Four uprights carry the instrument deck of a small driverless vehicle, and the vehicle is also lifted by them. Each stands on a foot, 20 mm square and 8 mm thick, through which an M8 bolt rises 6 mm from below, and ends 203 mm higher, under the deck's sheet. Rails and cross bars of 15 mm square section join it near the top. A carrying handle sits 118 mm above the foot, with its grip 102 mm out from the upright's axis; if only two people lift, it takes 340 N. The frame lives outdoors, and 200 uprights go into it each year.

Lifting governs here, since the deck's load is small. 340 N at 102 mm puts 35 N m into the upright. Square steel tube of 20 x 2 mm has a modulus of about 750 mm³, so even with the whole moment on one side of the handle it sees 46 MPa, a fifth of S235's yield.

Tube also suits the foot: the bolt's tip needs a hollow, and a 16 mm inside gives it plenty. The flat sides let rails, bars and handle butt against it with simple fillet welds, which round tube would not. So the part is just a straight saw cut to 203 mm with no holes. Steel welds easily and keeps its strength beside the weld, where hardened aluminium would lose much of its own. It gets its powder coat with the finished frame.

The model, in CadQuery:

```python
"""Deck leg."""

import cadquery as cq

SHEET = 2
PLATE_T = 4
ROOF_Z = 173
TOP_Z = ROOF_Z + PLATE_T
DECK_Z = 390
TUBE = 20
WALL = 2
LEG_FOOT = 8
FRAME_Z = DECK_Z - SHEET
LEG_L = FRAME_Z - TOP_Z - LEG_FOOT


def square_tube(size, length):
    return (
        cq.Workplane("XY")
        .rect(size, size)
        .extrude(length)
        .edges("|Z")
        .fillet(WALL)
        .faces(">Z")
        .workplane()
        .rect(size - 2 * WALL, size - 2 * WALL)
        .cutThruAll()
    )


leg = square_tube(TUBE, LEG_L)

result = leg
```
